Theatre staff point a camera at head height by a handle below it. This is the handle.

- It hangs from a flat face on two steel dowels, 6 mm in diameter and 12 mm apart from side to side. They project 24 mm downward. The face is only 10 mm from front to back, with the dowels in its middle; to each side of their midpoint it reaches at least 22 mm.
- The dowels' spacing may vary by a few tenths.
- A gloved hand should close round it fully.
- In use the camera usually looks about 20° down, and the handle tilts with it.
- Load: up to 50 N across, 100 mm below the face.
- Light weight helps, as it hangs on the camera's tilt pivot.
- Wiped with disinfectant; no sharp edges or crevices.
- 60 needed a year.

A bent, rounded handle at 60 a year suits nylon powder printing: no tool, and the bend costs nothing. PA12 is light and tough, and paint closes its surface for wiping.

The handle is 26 mm thick, about 157 mm long along its curve, and ends in a hemisphere. Its lower part leans 22° forward, so it hangs nearly upright when the camera looks down. The bend has a 60 mm radius and starts about 30 mm below the face, beyond the dowel holes.

The holes are 25 mm deep and 6.2 mm wide, which leaves 0.1 mm all round for adhesive. One is a slot, 0.8 mm longer along the line through both, so the dowels' spacing can vary. The thinnest wall outside them is 3.5 mm, and 2.5 mm at the very top, where the rim is rounded.

Just past the dowels' ends, 50 N on a 75 mm lever gives 2.2 MPa in the full section, which is little for PA12.

The top rim stands out 8 mm in front of the face and behind it, where a glove can reach it, and a square edge there would be sharp. So this rim is rounded to a 1 mm radius; where it meets the face, adhesive fills the groove that the rounding leaves.

The part in OpenSCAD (millimetres):

```openscad
// Aiming grip. Hangs from z = 0 and leans toward +x.

$fn = 180;
eps = 0.01;

AIM_D = 26;
AIM_DROP = 42;
AIM_L = 102;
AIM_LEAN = 22;
AIM_PIN_D = 6;
AIM_PIN_L = 40;
AIM_PIN_IN = 16;
AIM_PIN_PITCH = 12;

bend_r = 60;
rim_r = 1;
bend_run = bend_r * tan(AIM_LEAN / 2);  // from the knee to either end of the bend
drop = AIM_DROP - bend_run;

knee = [0, 0, -AIM_DROP];
lean = [sin(AIM_LEAN), 0, -cos(AIM_LEAN)];

bore = AIM_PIN_D + 0.2;
depth = AIM_PIN_L - AIM_PIN_IN + 1;

module drill(d, depth, point) {
    translate(point - [0, 0, depth])
        cylinder(d = d, h = depth + eps);
}

module upper() {
    rotate_extrude()
        hull() {
            translate([0, -drop - eps])
                square([AIM_D / 2, drop + eps - rim_r]);
            // the top rim stands out past the face, in a glove's reach
            translate([0, -rim_r])
                square([AIM_D / 2 - rim_r, rim_r]);
            translate([AIM_D / 2 - rim_r, -rim_r])
                circle(rim_r);
        }
}

module bend() {
    translate([bend_r, 0, -drop])
        rotate([-90, 0, 180])
            rotate_extrude(angle = AIM_LEAN)
                translate([bend_r, 0])
                    circle(d = AIM_D);
}

module lower() {
    length = AIM_L - bend_run;
    translate(knee + lean * bend_run)
        rotate([0, 180 - AIM_LEAN, 0])
            rotate_extrude() {
                translate([0, -eps])
                    square([AIM_D / 2, length + eps]);
                translate([0, length])
                    intersection() {
                        circle(d = AIM_D);
                        translate([0, -eps])
                            square([AIM_D, AIM_D]);
                    }
            }
}

difference() {
    union() {
        upper();
        bend();
        lower();
    }
    drill(bore, depth, [0, -AIM_PIN_PITCH / 2, 0]);
    // the second dowel's hole is a slot
    hull()
        for (y = [-0.4, 0.4])
            drill(bore, depth, [0, AIM_PIN_PITCH / 2 + y, 0]);
}
```
